This cover closes the back of a flat servo motor over its brake and resolver, to IP54, in a rental fleet where units get knocked; 600 a year. Measured rearward from its mouth, it goes over a housing pilot 141.82 mm across and 3 mm high, sealed by a 2 mm O-ring, with four M5 screws on radius 62.5 from 45° (angles from the top); inside, the brake fills radius 57 to 33 mm, the shaft ends at 47 mm, and a power plug hangs from the back on two M3 screws, 16 mm apart about radius 61.5 at 78° to the right, seen from behind. Two cable sockets stand near the top at ±22°, centred at 33.5 mm, each with a 19.6 mm body, a 32 mm square foot and M3 screws on a 25 mm square. It may reach 70 mm back.

A deep cup with flat pads and inner bosses is a casting's shape, and at 600 a year a gravity die in A356 suits it. The walls are about 5 mm thick, which stands knocks, and lean 1.5° outside and 2° inside for the die. The cup is 54 mm high with a 4.5 mm back, which leaves 2.5 mm behind the shaft.

The mouth is turned to 142 mm and 3.5 mm deep, so it lands on the housing's shoulder and not on the pilot's end. A gland beside it squeezes the O-ring by a quarter and shuts it in all round. The lip outside the gland is only 1.4 mm thick, so a loose cover needs care.

Each socket has a flat pad 73 mm from the axis, with a 20 mm hole. Both flats stop 10 mm short of the mouth. If they ran on to it, they would cut 0.6 mm into the gland, which reaches radius 73.6 mm: the lip would be gone over 19 mm in line with each socket, and the O-ring would lie open to knocks and splashes there. The 10 mm still clears the sockets' feet, as these begin at 17.5 mm. The M5 heads sink 6 mm into the back, over short bosses that keep 4 mm of metal under them. Low ribs run down the outside, except at the pads.

The model, in FreeCAD:

```python
"""Rear cover."""

import math
import FreeCAD as App
import Part
from FreeCAD import Vector

SEAM_X = 55
HALF_H = 44.5
STOCK = 1.5
PILOT_D = 142
PILOT_H = 3
REAR_X = SEAM_X + HALF_H
COVER_X, COVER_H, COVER_R, COVER_ROUND, COVER_DRAFT = REAR_X - PILOT_H, 54, 75, 5, 1.5
COVER_IN_R, COVER_IN_DRAFT, COVER_BACK_T, COVER_SEAT_H = 70, 2, 4.5, PILOT_H + 0.5
GLAND_W = 2.6
GLAND_H = 1.5
GLAND_EDGE = 0.3
COVER_RIB_COUNT, COVER_RIB_R, COVER_RIB_OUT, COVER_RIB_H = 36, 1.8, 0.9, 45
COVER_SCREW_R, COVER_SCREW_ANGLES, COVER_BOSS_R, COVER_BOSS_H, COVER_SINK_D, COVER_SINK = 62.5, range(45, 360, 90), 8, 44, 10, 6
SOCKET_X, SOCKET_ANGLE, PAD_R, PAD_W, PAD_START = 130, 22, 73, 33, 10  # the flats start so far from the mouth, and leave the O-ring's lip whole
SOCKET_FOOT = 32
SOCKET_PITCH = 25
SOCKET_HOLE = 20
DOCK_ANGLE = -78
DOCK_R = 61.5
DOCK_SCREW_PITCH = 16
CLEARANCE = {3: 3.4, 4: 4.5, 5: 5.5, 8: 9}
ORIGIN, AXIS = Vector(0, 0, 0), Vector(0, 0, 1)


def slope(degrees):
    return math.tan(math.radians(degrees))


def spot(radius, angle):
    """A place on a circle; the angle counts from the top."""
    return (-radius * math.sin(math.radians(angle)), radius * math.cos(math.radians(angle)))


def spots(radius, angles, z=0):
    return [Vector(*spot(radius, a), z) for a in angles]


def swung(angle, *point):
    """A point, turned about the axis."""
    return App.Rotation(AXIS, angle).multVec(Vector(*point))


def section(*corners):
    """Half section of a round piece, through corners (radius, z), or (radius, z, rounding) where they are rounded."""
    points = [Vector(c[0], 0, c[1]) for c in corners]
    bends = []
    for i, corner in enumerate(corners):
        p = points[i]
        if len(corner) == 2:
            bends.append((p,))
            continue
        radius = corner[2]
        before = (points[i - 1] - p).normalize()
        after = (points[(i + 1) % len(points)] - p).normalize()
        half = before.getAngle(after) / 2
        reach = radius / math.tan(half)
        middle = p + (before + after).normalize() * (radius / math.sin(half) - radius)
        bends.append((p + before * reach, middle, p + after * reach))
    edges = []
    for i, bend in enumerate(bends):
        if len(bend) == 3:
            edges.append(Part.Arc(*bend).toShape())
        edges.append(Part.LineSegment(bend[-1], bends[(i + 1) % len(bends)][0]).toShape())
    return Part.Face(Part.Wire(edges))


def revolved(*corners):
    """A round piece, from the corners of its half section."""
    return section(*corners).revolve(ORIGIN, AXIS, 360)


def slot(r, z):
    """Outline of a screw's boss, which runs outwards into the wall."""
    near, far = COVER_SCREW_R, COVER_SCREW_R + 10
    return Part.Wire([
        Part.LineSegment(Vector(r, near, z), Vector(r, far, z)).toShape(),
        Part.Arc(Vector(r, far, z), Vector(0, far + r, z), Vector(-r, far, z)).toShape(),
        Part.LineSegment(Vector(-r, far, z), Vector(-r, near, z)).toShape(),
        Part.Arc(Vector(-r, near, z), Vector(0, near - r, z), Vector(r, near, z)).toShape(),
    ])


def dock_holes(pitch, z=0.0):
    """Two screws of the power connector."""
    return [swung(DOCK_ANGLE, s * pitch / 2, DOCK_R, z) for s in (-1, 1)]


def pad(angle):
    """The seat of a socket on the rear cover, with its holes, as a list of cutters."""
    z = SOCKET_X - COVER_X
    width, height = PAD_W + 17, 2 * (z - PAD_START)
    inwards = Vector(0, -1, 0)
    cutters = [
        Part.makeBox(width, 5, height, Vector(-width / 2, PAD_R, PAD_START)),
        Part.makeCylinder(SOCKET_HOLE / 2, 8, Vector(0, PAD_R, z), inwards),
    ]
    for i in (-0.5, 0.5):
        for j in (-0.5, 0.5):
            place = Vector(i * SOCKET_PITCH, PAD_R, z + j * SOCKET_PITCH)
            cutters.append(Part.makeCylinder(1.5, 8, place, inwards))
    return [c.rotated(ORIGIN, AXIS, angle) for c in cutters]


def cover_outside():
    """The skin of the rear cover as cast, with stock at its mouth, on its back and on the pads."""
    lean, top = slope(COVER_DRAFT), COVER_H + STOCK
    rib = revolved((0, 0), (COVER_RIB_R + 0.3, 0), (COVER_RIB_R - 0.3, COVER_RIB_H + 3, 1.2), (0, COVER_RIB_H + 3))
    rib = rib.rotated(ORIGIN, Vector(1, 0, 0), COVER_DRAFT)
    rib = rib.translated(Vector(0, COVER_R + COVER_RIB_OUT - COVER_RIB_R, -3))
    skin = revolved((0, -STOCK), (COVER_R, -STOCK), (COVER_R - (top + STOCK) * lean, top, COVER_ROUND + STOCK), (0, top))
    clear = [a for a in range(-180, 180, 360 // COVER_RIB_COUNT) if abs(abs(a) - SOCKET_ANGLE) > 16]
    pieces = [rib.rotated(ORIGIN, AXIS, a) for a in clear]

    height = SOCKET_X - COVER_X + SOCKET_FOOT / 2 + STOCK
    w, d, inset = (PAD_W + 2) / 2, 5, height * lean
    block = Part.makeWedge(-w, 0, -d, -d + inset, -w + inset, w, height, d, d - inset, w - inset)
    block = block.rotated(ORIGIN, Vector(1, 0, 0), 90).translated(Vector(0, PAD_R + 2.2 - 5, -STOCK))
    pieces += [block.rotated(ORIGIN, AXIS, a) for a in (SOCKET_ANGLE, -SOCKET_ANGLE)]

    skin = skin.multiFuse(pieces).removeSplitter()
    skin = skin.cut(Part.makeBox(200, 200, 10, Vector(-100, -100, -STOCK - 10)))
    # the screws' wells are cored
    wells = [
        Part.makeCone(COVER_SINK_D / 2 - 1.3, COVER_SINK_D / 2 - 1, COVER_SINK, p)
        for p in spots(COVER_SCREW_R, COVER_SCREW_ANGLES, top - COVER_SINK)
    ]
    return skin.cut(wells)


def cover_room():
    """The hollow of the rear cover, with four bosses for its screws."""
    deep = COVER_H - COVER_BACK_T + STOCK
    room = revolved((0, -STOCK), (COVER_IN_R, -STOCK), (COVER_IN_R - deep * slope(COVER_IN_DRAFT), deep - STOCK, 2), (0, deep - STOCK))
    boss = Part.makeLoft([slot(COVER_BOSS_R, COVER_BOSS_H), slot(COVER_BOSS_R + 0.5, deep - STOCK)], True, True)
    return room.cut([boss.rotated(ORIGIN, AXIS, a) for a in COVER_SCREW_ANGLES])


def cover_mouth():
    """(radius, z) of the O-ring's gland and of the seat for the housing's pilot."""
    seat = PILOT_D / 2
    return [(seat + GLAND_W, 0), (seat + GLAND_W, GLAND_H), (seat + GLAND_EDGE, GLAND_H), (seat, GLAND_H + GLAND_EDGE), (seat, COVER_SEAT_H)]


cover = cover_outside().cut(cover_room())
cover = cover.cut(revolved((0, -2 * STOCK), (COVER_R + 5, -2 * STOCK), (COVER_R + 5, 0), *cover_mouth(), (0, COVER_SEAT_H)))
cover = cover.cut(Part.makeBox(200, 200, 10, Vector(-100, -100, COVER_H)))

down = Vector(0, 0, -1)
holes = []
for p in spots(COVER_SCREW_R, COVER_SCREW_ANGLES, COVER_H):
    holes.append(Part.makeCylinder(COVER_SINK_D / 2, COVER_SINK, p, down))
    holes.append(Part.makeCylinder(CLEARANCE[5] / 2, COVER_H, p, down))
for p in dock_holes(DOCK_SCREW_PITCH, z=COVER_H):
    holes.append(Part.makeCylinder(CLEARANCE[3] / 2, COVER_BACK_T + 1, p, down))
cover = cover.cut(holes)
for angle in (SOCKET_ANGLE, -SOCKET_ANGLE):
    cover = cover.cut(pad(angle))

result = cover.removeSplitter()
Part.show(result)
```
